Two feed nuts push the saw's carriage, and they sit far out to each side. I need the cross plate that links them to it. Datum: the spindle's axis for x and y, your top face for z.

In the middle you bolt up under the carriage, through a packing piece, with six M16 bolts at x ±120, y 68 and 144, and at x ±42, y 155. The spindle's housing, 160 mm across, passes down through x = y = 0. Fixed guides run 3 mm above you.

At x = ±350 a lug 70 mm wide is welded on top, from y 150 to 170, with a rib ahead of it from y = 45. Its nut pushes along y with up to 12.5 kN, 165 mm above you. Underneath, two webs 34 mm high and a floor plate will be welded to each arm, from x = 100 to 392, between y 38 and 174. Four a year, in seawater.

Each nut bends its arm in the plate's own plane and also twists it. Bending is easy: 12.5 kN x 230 mm on a section 20 by 152 mm, less two bolt holes, gives 45 MPa. Twist is the problem. The nut pushes 175 mm above the plate's middle, 2.2 kN m, and a 20 mm plate alone would turn about 1° and let the nut lean about 3 mm. So the plate is the lid of a closed box, and the webs and floor below it do the rest.

That makes it a simple flat piece of weldable S355, laser-cut, 794 mm long and 152 mm deep. It runs 12 mm past each lug and 8 mm past the webs at front and rear, which leaves room for fillet welds.

A relief of 84 mm radius clears the spindle's housing by 4 mm and leaves 98 mm of plate behind it. The six bolt holes are 17.5 mm, drilled.

The part in FreeCAD (millimetres):

```python
"""Yoke. Passes under the guides, and carries a lug up to each feed nut.

Drawn with its underside on z = 0; the top face, the brief's datum, is at z = 20.
"""

import FreeCAD as App
import Part
from FreeCAD import Vector

YOKE_T = 20
YOKE_Y = (30, 182)
OUTER_YOKE_BOLTS, STRIKER_BOLTS = [(x, y) for x in (-120, 120) for y in (68, 144)], [(-42, 155), (42, 155)]
YOKE_BOLTS = OUTER_YOKE_BOLTS + STRIKER_BOLTS
LUG_W = 70
SPIGOT_D = 160
SCREW_X = 350
CLEAR = {6: 6.6, 8: 9, 10: 11, 12: 13.5, 16: 17.5, 20: 21}


def through(d, t, spots):
    """Holes through a plate that lies on z = 0."""
    return [Part.makeCylinder(d / 2, t + 2, Vector(x, y, -1)) for x, y in spots]


YOKE_HOLES = through(CLEAR[16], YOKE_T, YOKE_BOLTS)
YOKE_X = SCREW_X + LUG_W / 2 + 12

yoke = Part.makeBox(2 * YOKE_X, YOKE_Y[1] - YOKE_Y[0], YOKE_T, Vector(-YOKE_X, YOKE_Y[0], 0))
corners = [e for e in yoke.Edges if e.BoundBox.ZLength > YOKE_T / 2]
yoke = yoke.makeFillet(8, corners)
spigot = through(SPIGOT_D + 8, YOKE_T, [(0, 0)])
yoke = yoke.cut(spigot + YOKE_HOLES)

result = yoke
Part.show(result)
```
